- Closes the gear case of a robot vacuum's side brush and carries its motor on top.
- Datum: brush axis; z 0 at the case's rim, up positive.
- Case outline: a taut band round three circles of 13.9 mm radius, at (0, 0), (12.1, −7) and (12.1, 7), with 2.9 mm screws at (−17.6, 0) and (29.8, 0).
- Motor on the axis: 21 mm can, boss 8 × 1.5, two M2 threads 6.5 mm from the axis, free to turn to any angle. Its pinion is 7.3 mm across and is fitted before the lid goes on.
- Gear pins, 2 mm, stand at the other two centres and end at z 2.6. Their gears, 22.7 mm across, reach up to z −0.5 at (12.1, −7) and z −3.5 at (12.1, 7).
- The lid steadies the pins and keeps pins and gears in place. Side load up to 15 N a pin.
- Two per robot: 400,000 a year.

One plate does three jobs: cover, motor mount and upper bearing for the pins. I mould it in ABS, 2 mm thick, with a straight pull.

The pins reach 0.6 mm above the plate, so each seat rises into a small closed pad, and the pins can't walk out. The pads are 4.4 mm across and clear the motor's can by 1.3 mm. Below the plate, 4.3 mm bosses come down to 0.2 mm above each gear and hold it in place. The seats are 2.05 mm with chamfered mouths, because both pins must be found blind as the lid goes on.

The motor's boss centres in an 8.1 mm hole, which also clears the pinion's end. I set its two screws on a line at 60°, square to the direction of the upper gear. Their heads hang under the plate, and this leaves them about 2 mm from that gear's teeth.

CAD program (OpenSCAD, mm):

```openscad
// Side gear lid. Here z counts from the ground under the robot: the case's rim, the brief's z 0, lies at 26.9.

$fn = 96;
eps = 0.01;

SIDES = [1, -1];  // right, left
DRAFT = 1;
WALL = 2;
FLOOR_Z = 15.5;
BIG = [2.9, 2.3, 3.2, 6.2];
PINION = [0.5, 12, 0.3];
FIRST_WHEEL = [0.5, 44, -0.3];
PIN_D = 2;
MESH_1 = PINION[0] * (PINION[1] + FIRST_WHEEL[1]) / 2;
MOTOR_140_BOSS = 8;
MOTOR_140_HOLES = 6.5;
MOTOR_140_THREAD = 2;
SIDE_CASE_R = 13.9;
SIDE_LID_Z = 26.9;
SIDE_EARS = [[-17.6, 0], [29.8, 0]];

function polar(r, angle) = [r * cos(angle), r * sin(angle)];

SIDE_FIRST = polar(MESH_1, -30);
SIDE_SECOND = polar(MESH_1, 30);
top = SIDE_LID_Z + WALL;
seat_floor = FLOOR_Z + 14.1;

// A disc drawn from z0 up or down to z1, narrowing by the draft; its root reaches back behind z0.
module disc(d, z0, z1, draft = DRAFT, root = 0) {
    h = abs(z1 - z0);
    translate([0, 0, z0])
        rotate([z1 < z0 ? 180 : 0, 0, 0])
            translate([0, 0, -root])
                cylinder(h = h + root,
                         r1 = d / 2 + root * tan(draft),
                         r2 = d / 2 - h * tan(draft));
}

// A taut band round circles [point, r], narrowing by the draft.
module band(circles, z0, z1) {
    hull()
        for (c = circles)
            translate(c[0]) disc(2 * c[1], z0, z1);
}

module bore(d, points, z0, z1) {
    for (point = points)
        translate([point[0], point[1], z0 - eps])
            cylinder(h = z1 - z0 + 2 * eps, d = d);
}

// A chamfer at the mouth of a bore that runs up from there.
module lead_in(d, mouth, size = 0.3) {
    disc(d + 2 * size, mouth, mouth + size + 0.05, 45, eps);
}

module motor_seat(angle, z0, z1) {
    bore(MOTOR_140_BOSS + 0.1, [[0, 0]], z0, z1);
    bore(MOTOR_140_THREAD + 0.2, [for (s = SIDES) polar(s * MOTOR_140_HOLES, angle)], z0, z1);
}

// Blind seats in a cover, so that the gears' pins can't walk out.
module pin_boss(mouth) {
    disc(4.3, SIDE_LID_Z, mouth, root = eps);
    disc(4.4, top, seat_floor + 1, root = eps);
}

module pin_seat(mouth) {
    translate([0, 0, mouth - eps])
        cylinder(h = seat_floor - mouth + eps, d = PIN_D + 0.05);
    lead_in(PIN_D + 0.05, mouth);
}

module side_flange(z0, z1) {
    band([for (point = [[0, 0], SIDE_FIRST, SIDE_SECOND]) [point, SIDE_CASE_R]], z0, z1);
    for (ear = SIDE_EARS)
        band([[ear, 3.4], [[5, 0], 6]], z0, z1);
}

seats = [[SIDE_FIRST, 26.6], [SIDE_SECOND, 23.6]];

difference() {
    union() {
        side_flange(SIDE_LID_Z, top);
        for (seat = seats)
            translate(seat[0]) pin_boss(seat[1]);
    }
    for (seat = seats)
        translate(seat[0]) pin_seat(seat[1]);
    bore(BIG[2], SIDE_EARS, SIDE_LID_Z, top);
    motor_seat(60, SIDE_LID_Z, top);
}
```
